- Forms the chamber of a single-vane air actuator and carries its shaft's rear bearing.
- Datum: shaft axis and the rear face of the port plate in front; depths rearward.
- Port plate: seat 50 across, 4 deep; O-ring 47 × 1.5; M5 screws at (±24, ±24).
- Chamber: 45 bore from −4 to 19, for a rubber-lipped vane.
- Shaft: 10 land, O-ring 10 × 1.5 at 21.5; bearing 8 × 16 × 5, its front face at 25.5.
- Barrier pins: two of 4 mm at (±4, 14.75), entering 5.
- M4 bolt heads, 7 across, on the port plate at (±30, ±15), driven from behind.
- Rear mounting: 50 h9 spigot, 2 high, on a face at 31.5; four M6, 10 deep, on a 48 square.
- Rear cap: 31.5 plug with 32.4 barbs, entering to 30.9.
- Two switches, 7 across, from the port side at x ±10.8, depth 26.5. They must not reach the parts under the cap.
- 1.0 MPa, 5 to 60 °C; 1,500 a year.

The four bolt heads need a clear path from behind along the whole length. An extruded section gives those flutes without milling, so the housing is sawn from a 6063 extrusion, 57 square, then turned from both ends, drilled and anodised.

The flutes have a 4.2 radius and leave 2.8 mm to the chamber. The thinnest pressure wall is 1.3 mm, under the nose's O-ring groove; at 1.0 MPa its hoop stress is 22.5 / 1.3 = 17 MPa.

The nose bottoms in the port plate and the flange stays 0.15 clear, so the chamber's length depends on one contact. The chamber's mouth has no chamfer, since air would leak there past the vane's lip. The seals therefore need a loading sleeve.

The bearing seat is 15.985, a press fit, with retaining compound for 60 °C. The switch holes are blind, 22.5 deep, and 0.8 mm of metal separates them from the space under the cap.

The part in build123d (millimetres):

```python
"""Vane housing."""

import math
from typing import NamedTuple
from build123d import *

PITCH = {2.5: 0.45, 3: 0.5, 4: 0.7, 5: 0.8, 6: 1, 8: 1.25}
DRILL_POINT = 140
REAM_STOCK, REAM_ROOM = 0.2, 0.8  # a reamer's pilot is so much smaller, and so much deeper
SLIP = 0.05  # play of a pilot or a sliding fit
PRESS = 0.02
LEAD = 0.5  # lead-in chamfer
EDGE = 0.3  # broken edge


class Bore(NamedTuple):
    """A set of like holes: "drill", "ream", "tap", or flat-bottomed "sink" and "bore", from mouths that look along out."""

    name: str
    kind: str
    d: float
    depth: float
    out: tuple
    mouths: list
    chamfer: float = 0

    @property
    def core(self):
        return {"tap": self.d - PITCH.get(self.d, 0), "ream": self.d - REAM_STOCK}.get(self.kind, self.d)

    @property
    def drilled(self):
        return self.depth + {"tap": 2 * PITCH.get(self.d, 0), "ream": REAM_ROOM}.get(self.kind, 0)

    @property
    def point(self):
        return 0 if self.kind in ("sink", "bore") else self.core / 2 / math.tan(math.radians(DRILL_POINT / 2))


PY = (0, 1, 0)
PZ = (0, 0, 1)
NZ = (0, 0, -1)
BOTH = (1, -1)


def four(x, y, z):
    return [(x, y, z), (-x, y, z), (-x, -y, z), (x, -y, z)]


BODY_L = 59.5
DRIVE_BOLT_Y = 15
RING_GROOVE_W = 2
PLATE_T = 16
HOUSING_W, HOUSING_L, HOUSING_CORNER_D = 57, 31.5, 76
HOUSING_AT = BODY_L + PLATE_T
FLUTE_X, FLUTE_R, FLUTE_FLANK = 25.4, 4.2, 30
REAR_SPIGOT_D, REAR_SPIGOT_H, REAR_HOLES = 50, 2, 48  # 50 h9
HOUSING_END = HOUSING_L + REAR_SPIGOT_H
SWITCH_HOLE_D, SWITCH_HOLE_X, SWITCH_HOLE_AT = 7.2, 10.8, 102
SWITCH_HOLE_DEPTH = 22.5  # blind, and walled off from the magnet lever, which swings behind them
SWITCH_GROOVE_D, SWITCH_GROOVE_W, SWITCH_GROOVE_DEPTH = 8, 1.5, 3.3
NOSE_D, NOSE_L, NOSE_GROOVE_D = 50, 4, 47.6
SEAM_GAP = 0.15  # the nose, not the flange, bottoms in the port plate
CHAMBER_D, CHAMBER_L = 45, 23  # its mouth has no chamfer, which would let air round the seals; they go in through a loading sleeve
CHAMBER_END = CHAMBER_L - NOSE_L
SHAFT_D = 8
SHAFT_HOLE_D = 10.2
SHAFT_GROOVE_D = 12.65
SHAFT_GROOVE_OFF = 2.5
SMALL_BEARING_OD = 16
SMALL_RELIEF_D = 12.5
SMALL_RELIEF = 0.4
SMALL_PRESS = 0.015  # the middle of an N6 seat, which grips every outer ring; the bearings have clearance class C3 for it
SMALL_SEAT_D, SMALL_SEAT_OFF = SMALL_BEARING_OD - SMALL_PRESS, 6.5  # each seat's floor lies so far from its chamber wall
HOUSING_SEAT_Z = CHAMBER_END + SMALL_SEAT_OFF
CASE_SEAT_D, CASE_SEAT_DEPTH, CASE_GROOVE_D, CASE_GROOVE_W = 31.7, 2.6, 32.6, 1.8
CASE_Z = HOUSING_END - CASE_SEAT_DEPTH
VANE_HUB_D = 14
BARRIER_PIN_X = 4
BARRIER_PIN_D = 4
BARRIER_PIN_IN = 5
BARRIER_PIN_Y = (CHAMBER_D + VANE_HUB_D) / 4  # on the line of the air's push
HOUSING_HOLES = [
    Bore("housing screws", "tap", 5, 10.8, NZ, four(REAR_HOLES / 2, REAR_HOLES / 2, SEAM_GAP), 0.2),
    Bore("barrier pins", "ream", BARRIER_PIN_D - PRESS, BARRIER_PIN_IN + 0.3, NZ, [(s * BARRIER_PIN_X, BARRIER_PIN_Y, CHAMBER_END) for s in BOTH], EDGE),
    Bore("rear mounting", "tap", 6, 10, PZ, four(REAR_HOLES / 2, REAR_HOLES / 2, HOUSING_L), 0.2),
    Bore("switch holes", "drill", SWITCH_HOLE_D, SWITCH_HOLE_DEPTH, PY, [(s * SWITCH_HOLE_X, HOUSING_W / 2, SWITCH_HOLE_AT - HOUSING_AT) for s in BOTH], 0.2),
]
HOUSING_FRONT_BORE = [(CHAMBER_D / 2, -NOSE_L), (CHAMBER_D / 2, CHAMBER_END), (SHAFT_HOLE_D / 2, CHAMBER_END)]
HOUSING_REAR_BORE = [
    (CASE_SEAT_D / 2 + EDGE, HOUSING_END), (CASE_SEAT_D / 2, HOUSING_END - EDGE), (CASE_SEAT_D / 2, CASE_Z),
    (SMALL_SEAT_D / 2 + EDGE, CASE_Z), (SMALL_SEAT_D / 2, CASE_Z - EDGE), (SMALL_SEAT_D / 2, HOUSING_SEAT_Z),
    (SMALL_RELIEF_D / 2, HOUSING_SEAT_Z), (SMALL_RELIEF_D / 2, HOUSING_SEAT_Z - SMALL_RELIEF), (SHAFT_HOLE_D / 2, HOUSING_SEAT_Z - SMALL_RELIEF),
]
CASE_TOP_D = 29
ON_FLOOR = (Align.CENTER, Align.CENTER, Align.MIN)


def section(points):
    """Half of a turned section, from (radius, height) corners."""
    with BuildSketch(Plane.XZ) as half:
        Polygon(*points, align=None)
    return half.sketch


def ring_section(inner_d, outer_d, middle, width):
    return section([(inner_d / 2, middle - width / 2), (outer_d / 2, middle - width / 2), (outer_d / 2, middle + width / 2), (inner_d / 2, middle + width / 2)])


def hole_shape(bore):
    r, core = bore.d / 2, bore.core / 2
    corners = [(0, 0), (r + bore.chamfer, 0), (r, -bore.chamfer), (r, -bore.depth), (core, -bore.depth), (core, -bore.drilled), (0, -bore.drilled - bore.point)]
    with BuildPart() as hole:
        revolve(section(list(dict.fromkeys(corners))), Axis.Z)
    return hole.part


def cut_holes(bores):
    for bore in bores:
        shape = hole_shape(bore)
        with Locations(*[Plane(mouth, z_dir=bore.out) for mouth in bore.mouths]):
            add(shape, mode=Mode.SUBTRACT)


def break_corners(corner_d, height, inward):
    """The lathe breaks the edge where the round corners of a square piece meet an end face."""
    revolve(section([(corner_d / 2 - LEAD, height), (corner_d / 2 + LEAD, height), (corner_d / 2 + LEAD, height + 2 * LEAD * inward)]), Axis.Z, mode=Mode.SUBTRACT)


def cut_groove(inner_d, outer_d, middle, width):
    revolve(ring_section(inner_d, outer_d, middle, width), Axis.Z, mode=Mode.SUBTRACT)


def housing_section():
    lean = math.radians(FLUTE_FLANK)
    touch = (-FLUTE_R * math.sin(lean), FLUTE_R * math.cos(lean))
    mouth = (FLUTE_R, touch[1] + (FLUTE_R - touch[0]) * math.tan(lean))
    with BuildSketch() as outline:
        Rectangle(HOUSING_W, HOUSING_W)
        Circle(HOUSING_CORNER_D / 2, mode=Mode.INTERSECT)
        with Locations(*[Location((x, y), 0 if x > 0 else 180) for x, y, _ in four(FLUTE_X, DRIVE_BOLT_Y, 0)]):
            Circle(FLUTE_R, mode=Mode.SUBTRACT)
            Polygon((touch[0], -touch[1]), (mouth[0], -mouth[1]), mouth, touch, align=None, mode=Mode.SUBTRACT)
    return outline.sketch


nose = (NOSE_D - SLIP) / 2
with BuildPart() as housing:
    extrude(Pos(Z=SEAM_GAP) * housing_section(), HOUSING_L - SEAM_GAP)
    break_corners(HOUSING_CORNER_D, SEAM_GAP, 1)
    break_corners(HOUSING_CORNER_D, HOUSING_L, -1)
    revolve(section([(0, -NOSE_L), (nose - EDGE, -NOSE_L), (nose, EDGE - NOSE_L), (nose, SEAM_GAP), (0, SEAM_GAP)]), Axis.Z)
    revolve(section([(0, HOUSING_L), (REAR_SPIGOT_D / 2, HOUSING_L), (REAR_SPIGOT_D / 2, HOUSING_END - LEAD), (REAR_SPIGOT_D / 2 - LEAD, HOUSING_END), (0, HOUSING_END)]), Axis.Z)
    revolve(section([(0, -NOSE_L), *HOUSING_FRONT_BORE, *HOUSING_REAR_BORE[::-1], (0, HOUSING_END)]), Axis.Z, mode=Mode.SUBTRACT)
    cut_groove(NOSE_GROOVE_D, NOSE_D, -NOSE_L / 2, RING_GROOVE_W)
    cut_groove(SHAFT_D, SHAFT_GROOVE_D, CHAMBER_END + SHAFT_GROOVE_OFF, RING_GROOVE_W)
    cut_groove(CASE_TOP_D, CASE_GROOVE_D, CASE_Z + CASE_GROOVE_W / 2, CASE_GROOVE_W)
    cut_holes(HOUSING_HOLES)
    with Locations(*[Plane((x, y - SWITCH_GROOVE_DEPTH, z), z_dir=PY) for x, y, z in HOUSING_HOLES[-1].mouths]):
        Cylinder(SWITCH_GROOVE_D / 2, SWITCH_GROOVE_W, align=ON_FLOOR, mode=Mode.SUBTRACT)

result = housing.part
```
